Inside the dryer's heater box, a level partition carries the heating elements and the air duct, and separates the duct from the terminals above. That is your part.

Datum: the box's middle, x away from the hopper, y to the rear. The box is of painted mild steel. Its inside faces lie at x = -79.1 and 79.8 mm and at y = -98.8 and 98.1 mm. The front and outer walls, at -y and +x, are 1.21 mm thick and go on last, from outside. Two of the box's corners are bends: the one at -y and +x has an inside radius of 1.2 mm, the one at +y and -x 1.9 mm.

From above comes the element plate, 136 × 174 mm, with M4 screws at x = ±61 and y = 0 and ±80 mm. What hangs from it measures 100.8 × 140 mm and must pass through. Below hangs the duct, 112 × 150 mm outside; it grows downward when hot.

Elements and duct weigh about 6 kg together. The duct's air is at up to 160 °C and 1.4 kPa. The elements must be replaceable from above. 800 boxes a year.

The partition has to hang 60 N from the box's walls and leave a large hole in its middle. I laser-cut it from 2.28 mm DC01, which welds to the box and is painted with it.

The opening is 102 × 142 mm. The elements with their insulation pass it with 0.6 and 1 mm to spare on each side, and a rim 27 to 29 mm wide remains. The element plate seals on this rim from above, and the duct is welded to it from below.

M4 screws would find only three turns of thread in the sheet. Six 5.4 mm holes therefore take clinch nuts, pressed in from below. Their bodies clear the duct's walls by 1 mm.

On the front and outer sides, three tabs each, 20 mm wide, reach through the wall and end flush with its outside. They hold the deck at its height in these walls and can be welded from outside after the walls are on. The other two edges are plain and butt against the other two walls.

The model, in OpenSCAD:

```openscad
// Heater deck.

$fn = 96;

G18 = 1.21;
G14 = 1.9;
G13 = 2.28;
CLINCH_HOLE = 5.4; // M4
HEATER_W = 162;
HEATER_D = 200;
DECK_TAB = 20;
DECK_TAB_PITCH = [50, 54];
DECK_PORT = [102, 142];
ELEMENT_SCREWS = [122, 160];

BOX_X = HEATER_W / 2;
BOX_Y = HEATER_D / 2;

function corners(w, h) = [for (s = [[-1, -1], [1, -1], [1, 1], [-1, 1]]) [s[0] * w / 2, s[1] * h / 2]];
function pair(apart) = [[-apart / 2, 0], [apart / 2, 0]];

PLATE_SCREWS = concat(corners(ELEMENT_SCREWS[0], ELEMENT_SCREWS[1]), pair(ELEMENT_SCREWS[0]));

module oblong(size, r) {
    offset(r = r) square([size[0] - 2 * r, size[1] - 2 * r], center = true);
}

// The inside of the box, with two opposite corners rounded.
module box_inside(r = 2) {
    x0 = G14 - BOX_X;
    x1 = BOX_X - G18;
    y0 = G18 - BOX_Y;
    y1 = BOX_Y - G14;
    hull() {
        polygon([[x0, y0], [x1 - r, y0], [x1, y0 + r], [x1, y1], [x0 + r, y1], [x0, y1 - r]]);
        translate([x1 - r, y0 + r]) circle(r);
        translate([x0 + r, y1 - r]) circle(r);
    }
}

// Three strips each way through the box.
module deck_tabs() {
    for (k = [-1, 0, 1]) {
        translate([k * DECK_TAB_PITCH[0], 0]) square([DECK_TAB, HEATER_D], center = true);
        translate([0, k * DECK_TAB_PITCH[1]]) square([HEATER_W, DECK_TAB], center = true);
    }
}

linear_extrude(G13)
    difference() {
        union() {
            intersection() {
                deck_tabs();
                translate([G14 - BOX_X, -BOX_Y]) square([HEATER_W - G14, HEATER_D - G14]);
            }
            box_inside();
        }
        oblong(DECK_PORT, 3);
        for (p = PLATE_SCREWS) translate(p) circle(d = CLINCH_HOLE);
    }
```
